The centre frame of a six-rotor drone is two thin plates, 44 mm apart. This part stands between them and carries shear from the rear arm's root to a front one, so that the plates work as one box.

- Each plate has two 3.4 mm holes for M3 screws, 80.4 mm apart; the upper pair lies straight above the lower.
- Load: up to 500 N, up at one end and down at the other, in either sense.
- Beside each end stands an arm block. Its face is 5.5 mm from the hole's centre, at 30° to the line between the holes. Stay clear of both.
- Leads cross the frame here, so leave the space between the ends as open as possible.
- Outdoor use, some damp.
- 800 a year.

A full panel would block the leads, so I use two posts and one diagonal; the plates serve as the other members. The diagonal runs from the foot of one post to the head of the other. It is 5.4 mm wide square to its length and 6.35 mm thick. At 25° to the plates, 500 N becomes 1.17 kN, or 34 MPa.

Laser-cut 7075 plate gives the outline in one pass. Each post end is drilled and tapped M3 in its edge, 7.5 mm deep, and 6.35 mm leaves about 1.7 mm of metal each side of the thread. The posts are 8 mm wide: their nearest corner reaches 4.75 mm towards the arm block, which leaves 0.75 mm. Inside corners have 1.5 mm radii to spare them a sharp notch. Bare 7075 corrodes readily in damp, so the finished part is anodised.

The part in build123d (millimetres):

```python
"""Inner web, drawn lying flat: x runs from one post's axis to the other's, y is up from mid-height between the plates, z is the thickness."""

import math
from collections import namedtuple
from build123d import *

STUB_BEARINGS = (60, 180, 300)
FRAME_GAP = 44
BLOCK_AT = (62, 140)
WEB_T, WEB_POST, WEB_STRUT, WEB_FOOT, INNER_WEB_AT = 6.35, 8, 6, 23.5, 60
BULKHEAD_X = (110, -130)
BULKHEAD_BOLT_Y = 86
SMA_D = 6.35
SMA_PITCH = 25.4 / 36
UP = (0, 0, 1)
LEFT = (0, 1, 0)
RIGHT = (0, -1, 0)
PITCHES = {3: 0.5, 4: 0.7, 5: 0.8, SMA_D: SMA_PITCH, 12: 1}
Bore = namedtuple("Bore", "at along d depth tap thread sink ream", defaults=(0, 0, 0, False))


def tapped(at, along, size, thread, depth=None):
    return Bore(at, along, round(size - PITCHES[size], 1), depth or thread + 3 * PITCHES[size], size, thread)


def drill(bores):
    """Drilled, tapped and countersunk holes in the piece that is being built."""
    for b in bores:
        mouth = Plane(b.at, z_dir=b.along)
        add([Solid.make_cylinder(b.d / 2, b.depth, mouth), Solid.make_cone(b.d / 2, 0, 0.3 * b.d, mouth.offset(b.depth))], mode=Mode.SUBTRACT)
        if b.tap:
            add(Solid.make_cylinder(b.tap / 2, b.thread, mouth), mode=Mode.SUBTRACT)
        if b.sink:
            add(Solid.make_cone(b.sink / 2, 0, b.sink / 2, mouth), mode=Mode.SUBTRACT)


def polar(r, angle):
    return r * math.cos(math.radians(angle)), r * math.sin(math.radians(angle))


def outline(points, r=0, on=Plane.XY):
    with BuildSketch(on) as face:
        Polygon(*points, align=None)
        if r:
            fillet(face.vertices(), r)
    return face.sketch


def panel(length, width, r=0, at=(0, 0), on=Plane.XY):
    return outline([(at[0] + i * length / 2, at[1] + j * width / 2) for i, j in ((-1, -1), (1, -1), (1, 1), (-1, 1))], r, on)


def on_stub(bearing, station, side=0):
    (x, y), (u, v) = polar(station, bearing), polar(side, bearing + 90)
    return x + u, y + v


WEBS = {"front": (on_stub(STUB_BEARINGS[0], BLOCK_AT[1], -WEB_FOOT), (BULKHEAD_X[0], BULKHEAD_BOLT_Y)), "rear": (on_stub(STUB_BEARINGS[1], BLOCK_AT[1], -WEB_FOOT), (BULKHEAD_X[1], BULKHEAD_BOLT_Y)),
        "inner": (on_stub(STUB_BEARINGS[1], INNER_WEB_AT, -WEB_FOOT), on_stub(STUB_BEARINGS[0], INNER_WEB_AT, WEB_FOOT))}


def web_face(name):
    """Two posts and a strut; the plates are its chords."""
    span, top = math.dist(*WEBS[name]), FRAME_GAP / 2
    with BuildSketch() as face:
        add([panel(WEB_POST, FRAME_GAP, at=(x, 0)) for x in (0, span)])
        Polygon((0, -top), (span, top - WEB_STRUT), (span, top), (0, WEB_STRUT - top), align=None)
        fillet(face.vertices().filter_by(lambda v: abs(v.Y) < top - 0.1), 1.5)
    return face.sketch


def web_bores(name):
    """This web's two posts are tapped at both ends for the plates' screws; the plain 4.3 mm bores are for other webs of the frame."""
    span, mouths = math.dist(*WEBS[name]), [(FRAME_GAP / 2, RIGHT), (-FRAME_GAP / 2, LEFT)]
    screwed = lambda x: [tapped((x, y, WEB_T / 2), way, 3, 7.5) for y, way in mouths]
    return screwed(0) + (screwed(span) if name == "inner" else [Bore((span, y, WEB_T / 2), way, 4.3, FRAME_GAP / 2 + 0.5) for y, way in mouths])


face = web_face("inner")
thickness = WEB_T
bores = web_bores("inner")

with BuildPart() as piece:
    extrude(face, thickness, dir=UP)
    drill(bores)

result = piece.part
```
